A spraying drone's frame is two flat 2 mm plates held 60 mm apart. This piece closes one flank between them, from the side arm forward to the front arm.

- Line to follow, measured outward from the frame's centreline and forward from the side arms' axis: from 160 out, 38.5 forward, straight to 160 out, 228 forward, then to 197.5 out, 324.5 forward
- A clamping block stands at each end, and a second one of the front arm stands 8 mm inboard of the line, 50 to 60 mm from its front end. The plates are screwed to these blocks and must be free to follow them as they tighten by a few tenths of a millimetre.
- The plates' edges lie 4 to 9 mm outside the line; both plates can be cut to suit
- Carries up to 200 N of vertical shear at peak thrust
- Spray mist and washing
- Left and right flanks are mirror images; 200 pieces a year

The line has one corner, so one strip of 1.5 mm 5052, laser-cut and bent once by 21°, does the job.

It is held without screws. Three tabs, 16 mm long, stand on each long edge and pass through slots in the plates. Shear of 200 N over a height of 60 mm, along 293 mm of wall, puts about 330 N on each tab. On the 1.5 x 2 mm face where tab meets plate that is 109 MPa, which 5052-H32 stands.

Over its middle the wall is 60 mm high and spaces the plates. Toward each end both edges are cut back by 0.8 mm, so that the plates can close with the clamping blocks instead of riding on the wall. At the side arm this cut is 20 mm long. At the front arm 20 mm would leave the wall at its full height beside the second block, 50 to 60 mm back, and the plates would ride on it there. So the front cut runs 80 mm back, with the tab left standing in it.

Upper and lower edges are alike, so the same piece, turned over, fits the other flank.

The part in OpenSCAD (millimetres):

```openscad
// Front side wall, as it stands on the right flank: x outward, forward is -y, z from halfway between the plates.

$fn = 96;

ROTOR_R = 900;
WAIST = 164; // half the frame's width
FRONT_STATION = 300;
FRONT_HEADING = 57;
FRONT_ROOT = 508;
PLATE = 2;
FRAME_GAP = 60;
BULKHEAD_W = 76;
BULKHEAD_T = 10;
WALL = 1.5;
WALL_INSET = 4;
TAB_L = 16;
WALL_RELIEF = [20, 0.8]; // at each wall's ends, so that the plates follow the bulkheads as these close
FRONT_RELIEF_L = 80; // at the front side wall's front end: past the arm's second bulkhead too
FRONT_KNEE_Y = -228;
BEND_R = 2 * WALL; // to the middle of the strip
eps = 0.1;

function polar(radius, degrees) = radius * [cos(degrees), sin(degrees)];

// From the front arm's root: inward along the tube, across to its left.
function at_root(inward, across) =
    polar(ROTOR_R, FRONT_STATION)
    - polar(FRONT_ROOT + inward, -FRONT_HEADING)
    + polar(across, 90 - FRONT_HEADING);

WALL_X = WAIST - WALL_INSET;
WALL_END = BULKHEAD_W / 2 + 0.5;
FRONT_END = at_root(BULKHEAD_T + 1, BULKHEAD_W / 2 - 2);
KNEE = [WALL_X, FRONT_KNEE_Y];
REAR_END = [WALL_X, -WALL_END];

function heading(a, b) = atan2(b[1] - a[1], b[0] - a[0]);

BEND = heading(FRONT_END, KNEE) - 90;
BEND_CENTRE = KNEE + BEND_R * [1, tan(BEND / 2)];
BEND_STEPS = ceil($fn * BEND / 360);

// One side of the strip, at radius r around the bend.
function side(r) = [
    FRONT_END + polar(r - BEND_R, 180 + BEND),
    for (i = [0 : BEND_STEPS])
        BEND_CENTRE + polar(r, 180 + BEND * (1 - i / BEND_STEPS)),
    REAR_END + polar(r - BEND_R, 180)
];

function reversed(points) = [for (i = [len(points) - 1 : -1 : 0]) points[i]];

// Section of a bent strip with an inner radius of one and a half thicknesses.
module strip() {
    polygon(concat(side(BEND_R + WALL / 2), reversed(side(BEND_R - WALL / 2))));
}

module on_line(a, b, share = 0) {
    translate(a + (b - a) * share)
        rotate(heading(a, b))
            children();
}

module relief(end, inner, length) {
    on_line(end, inner)
        for (z = [FRAME_GAP / 2, -FRAME_GAP / 2])
            translate([0, 0, z])
                cube([2 * length, 4 * WALL, 2 * WALL_RELIEF[1]], center = true);
}

module tab(a, b, share) {
    on_line(a, b, share)
        cube([TAB_L, 2 * WALL, FRAME_GAP + 2 * PLATE + 2 * eps], center = true);
}

// Height of the wall along its length, wider than the strip.
module outline() {
    difference() {
        linear_extrude(FRAME_GAP, center = true)
            offset(delta = WALL / 2)
                strip();
        relief(FRONT_END, KNEE, FRONT_RELIEF_L);
        relief(REAR_END, KNEE, WALL_RELIEF[0]);
    }
    tab(FRONT_END, KNEE, 0.3);
    for (share = [0.25, 0.8])
        tab(KNEE, REAR_END, share);
}

module front_side_wall() {
    intersection() {
        linear_extrude(FRAME_GAP + 2 * PLATE, center = true)
            strip();
        outline();
    }
}

front_side_wall();
```
